Please design the foot that holds a robot arm on a cart deck. Datum: deck face z = 0, arm axis in the centre.

- Deck: four M8 bolts on a 132 mm circle at 45°, 135° and so on; two 8 mm pins on the same circle at 0° and 180°, standing up to 10 mm high.
- First joint: seam at z = 90. It needs 16 radial V-gaps with flanks at 30° to the seam, the one at 0° 3 mm wider. The clamp grips a V-flange of 44 mm neck and 47.3 mm rim radius, and needs the space down to z = 84. A rubber band round the clamp keeps splashes out of the seam; it lies against a flat face of the foot at z = 83.5, from 56.8 mm radius outward.
- Cable plug: M16 x 1.5 thread, 10 mm long, on the axis. Its body hangs 16 mm below the thread. The cable leaves downward, or at -y through an opening 14 wide and 16 high.

It takes 150 Nm of tilt and 150 Nm about the axis, indoors with splashes. We build 4,000 a year.

Two round interfaces on one axis suggest a turned part. I turn it from 6061-T6 bar, mill the gaps, recesses and holes, and anodise it against splashes. A casting would save metal but still need nearly all these cuts.

Strength is no issue: at the neck, 44 mm outside and 39.5 mm inside radius, 150 Nm gives about 6 MPa. Behind the bolt recesses the wall is at least 4.2 mm thick; a ring that thin all round would see about 4 MPa. The foot is 149 mm across and the body tapers to 115 mm below the clamp. Each bolt stands in an open V-recess, so its head seats 22 mm above the deck and a straight key reaches it.

A 10 mm web at z = 60 to 70 takes the plug's full thread. The plug body then ends 44 mm above the deck. The side opening needs that height: bent to a radius of four times its thickness, a cable takes 4.5 times its thickness in height, so one of up to 9.7 mm can turn there. A web at z = 32 to 42 would leave 16 mm, enough for only a 3.5 mm one. A straight connector below the plug body takes its own length off the 44 mm. A thicker cable must leave downward, or at the side from an angled connector that reaches no more than 44 mm below the plug body and lets the whole cable out at least 28 mm below it, where the opening begins. Above the web, 20 mm stay free under the seam for the wires from the plug to the joint; I ask their designer to make them 28 mm shorter than the low web would need. Bays 18 mm deep lighten the underside and leave ribs of nearly 10 mm beside each bolt and pin hole.

CAD program (CadQuery, mm):

```python
"""Base."""

import math
import cadquery as cq

SHOULDER_HEIGHT = 162.5
UPPER_OFFSET = 138
CLEAR = {2.5: 2.9, 3: 3.4, 4: 4.5, 5: 5.5, 6: 6.6, 8: 8.5}
FLANK = math.tan(math.radians(30))  # of face teeth and V-flanges
WIDE_TOOTH = 3  # one tooth is so much wider, so that a seam fits one way only


class Size:
    """A joint module. Its axis is z, the output looks to -z and the side port to +x. Sizes across are radii."""

    def __init__(self, **sizes):
        # only those that this program reads
        self.out, self.band = sizes["out"], sizes["band"]
        self.port_bore, self.neck, self.tip, self.lip = sizes["port_bore"], sizes["neck"], sizes["tip"], sizes["lip"]
        self.teeth, self.face, self.land, self.apex = sizes["teeth"], sizes["face"], sizes["land"], sizes["apex"]


LARGE = Size(
    out=UPPER_OFFSET - 65.5, band=13,
    port_bore=39.5, neck=44, tip=47.3, lip=4.5,
    teeth=16, face=0.8, land=1.1, apex=-1.2)
BASE_R = 74.5
BASE_FOOT = 22
BASE_TOP_R = 57.5
BASE_SEAM = SHOULDER_HEIGHT - LARGE.out
BASE_CIRCLE, BASE_PIN, BASE_PIN_DEPTH = 66, 8, 10
RECESS_R, RECESS_ANGLE = 7.5, 110
BASE_HOLLOW, BASE_WEB, INLET_THREAD = 55, (60, 70), 16  # the web lies high, so that the cable can turn to the side under the plug
BAY_R, BAY_DEPTH, BAY_ANGLE = 12, 18, 22.5  # bays in the hollow's wall leave a rib at each bolt and pin; the angle is from the rib
OUTLET_WIDTH = 14
OUTLET_HEIGHT = 16


def polar(radius, angle):
    return radius * math.cos(math.radians(angle)), radius * math.sin(math.radians(angle))


def ring(radius, height):
    """Picks the circular edge of this radius at this height."""
    return lambda e: (e.geomType() == "CIRCLE" and abs(e.radius() - radius) < 1e-3
                      and abs(e.Center().z - height) < 1e-3)


def lip_at(j, radius):
    """Half the thickness of a pair of V-flanges."""
    return j.lip - (radius - j.neck) * FLANK


def socket_lip(j, seam=0):
    """The V-flange that has the tooth gaps, from its shoulder to its face."""
    return [(j.neck, seam - j.band / 2), (j.neck, seam - j.lip), (j.tip, seam - lip_at(j, j.tip)), (j.tip, seam + j.face)]


def tooth_prisms(j, seam=0):
    """The face teeth of a seam; the wide one lies on +x."""
    top = j.land + 0.2
    half = (top - j.apex) / FLANK
    wide = WIDE_TOOTH / 2
    length = j.tip - j.port_bore + 2
    across = cq.Workplane("YZ", origin=(j.port_bore - 1, 0, seam))
    teeth = across.polyline([(-half - wide, top), (-wide, j.apex), (wide, j.apex), (half + wide, top)]).close().extrude(length)
    tooth = across.polyline([(-half, top), (0, j.apex), (half, top)]).close().extrude(length)
    for k in range(1, j.teeth):
        teeth = teeth.union(tooth.rotate((0, 0, 0), (0, 0, 1), 360 / j.teeth * k))
    return teeth


BASE_SECTION = [(BASE_HOLLOW, 0), (BASE_R, 0), (BASE_R, BASE_FOOT), (BASE_TOP_R, BASE_SEAM - LARGE.band / 2), *socket_lip(LARGE, BASE_SEAM),
                (LARGE.port_bore, BASE_SEAM + LARGE.face), (LARGE.port_bore, BASE_WEB[1]), (INLET_THREAD / 2, BASE_WEB[1]),
                (INLET_THREAD / 2, BASE_WEB[0]), (BASE_HOLLOW - 2, BASE_WEB[0])]


def recess():
    """The V round a bolt, on +x."""
    apex = BASE_CIRCLE - RECESS_R / math.sin(math.radians(RECESS_ANGLE / 2))
    x, y = polar(70, RECESS_ANGLE / 2)
    return (
        cq.Workplane("XY", origin=(0, 0, BASE_FOOT))
        .polyline([(apex, 0), (apex + x, -y), (apex + x, y)]).close()
        .extrude(BASE_SEAM)
        .edges("|Z and <X").fillet(RECESS_R)
    )


def outlet():
    return (
        cq.Workplane("XZ")
        .rect(OUTLET_WIDTH, 2 * OUTLET_HEIGHT)
        .extrude(BASE_R + 1)
        .edges("|Y and >Z").fillet(OUTLET_WIDTH / 2 - 1)
    )


def bays(radius):
    """One half of them: a long one between two bolts, and a round one to each side of a pin."""
    start, end = 45 + BAY_ANGLE, 135 - BAY_ANGLE
    inner, outer = BASE_HOLLOW - radius, BASE_HOLLOW + radius
    long_bay = (
        cq.Workplane("XY")
        .moveTo(*polar(outer, start))
        .threePointArc(polar(outer, 90), polar(outer, end))
        .tangentArcPoint(polar(inner, end), relative=False)
        .threePointArc(polar(inner, 90), polar(inner, start))
        .tangentArcPoint(polar(outer, start), relative=False)
        .close()
        .extrude(BAY_DEPTH)
    )
    round_bays = (
        cq.Workplane("XY")
        .pushPoints([polar(BASE_HOLLOW, side * BAY_ANGLE) for side in (1, -1)])
        .circle(radius)
        .extrude(BAY_DEPTH)
    )
    return long_bay.union(round_bays)


def make_base():
    base = (
        cq.Workplane("XZ")
        .polyline(BASE_SECTION).close()
        .revolve(360, (0, 0, 0), (0, 1, 0))
        .edges().filter(ring(BASE_HOLLOW, 0)).chamfer(1)
        .edges().filter(ring(BASE_R, 0)).chamfer(0.5)
        .edges().filter(ring(LARGE.port_bore, BASE_WEB[1])).fillet(3)
        .edges().filter(ring(BASE_HOLLOW - 2, BASE_WEB[0])).fillet(5)
    )
    base = base.cut(tooth_prisms(LARGE, BASE_SEAM))

    bolt_recess = recess()
    for angle in (45, 135, 225, 315):
        base = base.cut(bolt_recess.rotate((0, 0, 0), (0, 0, 1), angle))
    base = base.cut(cq.Workplane("XY").polarArray(BASE_CIRCLE, 45, 360, 4).circle(CLEAR[8] / 2).extrude(BASE_SEAM))

    pins = cq.Workplane("XY").polarArray(BASE_CIRCLE, 0, 360, 2)
    base = base.cut(pins.circle(BASE_PIN / 2).extrude(BASE_PIN_DEPTH))
    base = base.cut(pins.circle(BASE_PIN / 2 - 0.1).extrude(BASE_PIN_DEPTH + 1))

    half = bays(BAY_R)
    base = base.cut(half).cut(half.rotate((0, 0, 0), (0, 0, 1), 180))
    return base.cut(outlet())


result = make_base()
```
